A robot's waist tilts on an aluminium cross with four trunnions, and this is one of them.

Measure from the bottom of its blind seat in the cross, which is bored 11.97 mm and 9.5 mm deep. A thrust washer lies on the cross from 9.5 to 11 mm. From 11.5 to 23.5 mm the trunnion runs in a drawn-cup needle bearing for a 12 mm shaft, whose rollers need a hard, ground track. The fork's ear round the bearing ends at 24.9 mm. An M5 thread continues below the seat, on the same axis, for whatever keeps the trunnion in.

The load across it is 2.3 kN with the torso upright, and up to 3.2 kN with the drives at their peak in a full bow. It swings 45° at most, indoors. 120 a year.

The needles run straight on the trunnion, so I use shafting that comes hardened to 60 HRC and ground to 12 h6. Only the ends and the bore are machined, by turning with hard-metal tools, and the ground surface stays as it is.

The seat is 0.03 mm under size, so the pin is pressed in and the seat takes the load. A 5.5 mm bore right through lets an M5 screw hold it there; the screw carries none of the 3.2 kN.

The load acts in the middle of the bearing, 8 mm from the mouth of the seat: 3.2 kN × 8 mm = 26 N m. On a 12 mm pin with that bore this is 158 MPa, low for this steel.

At 28 mm long it stands 3.1 mm out of the ear, so the screw's head bears on the pin and never on the fork. Chamfers of 0.5 mm lead it into seat and needles.

The part in build123d (millimetres):

```python
"""Waist pin. Shafting of 60 HRC, ground to h6. Its seat in the cross takes the load; the screw through it only keeps it there"""

from build123d import *

CLEARANCE = {2: 2.4, 3: 3.4, 4: 4.5, 5: 5.5, 6: 6.6, 8: 9}
TRUNNION_D = 12
WAIST_PIN = 28


def outline(plane, *points):
    """A polygon; a third number rounds that corner."""
    with BuildSketch(plane) as sketch:
        area = sum(a[0] * b[1] - a[1] * b[0] for a, b in zip(points, points[1:] + points[:1]))
        Polygon(*[p[:2] for p in points][:: 1 if area > 0 else -1], align=None)
        for x, y, radius in (p for p in points if len(p) == 3):
            fillet(sketch.vertices().sort_by_distance((x, y, 0))[0], radius)
    return sketch.sketch


def turned(*points):
    """A half section (radius, z) to revolve about z."""
    return outline(Plane.XZ, *points)


def waist_pin_section():
    r, bore = TRUNNION_D / 2, CLEARANCE[5] / 2
    return [(bore, WAIST_PIN), (r - 0.5, WAIST_PIN), (r, WAIST_PIN - 0.5), (r, 0.5), (r - 0.5, 0), (bore, 0)]


with BuildPart() as part:
    revolve(turned(*waist_pin_section()))

result = part.part
```
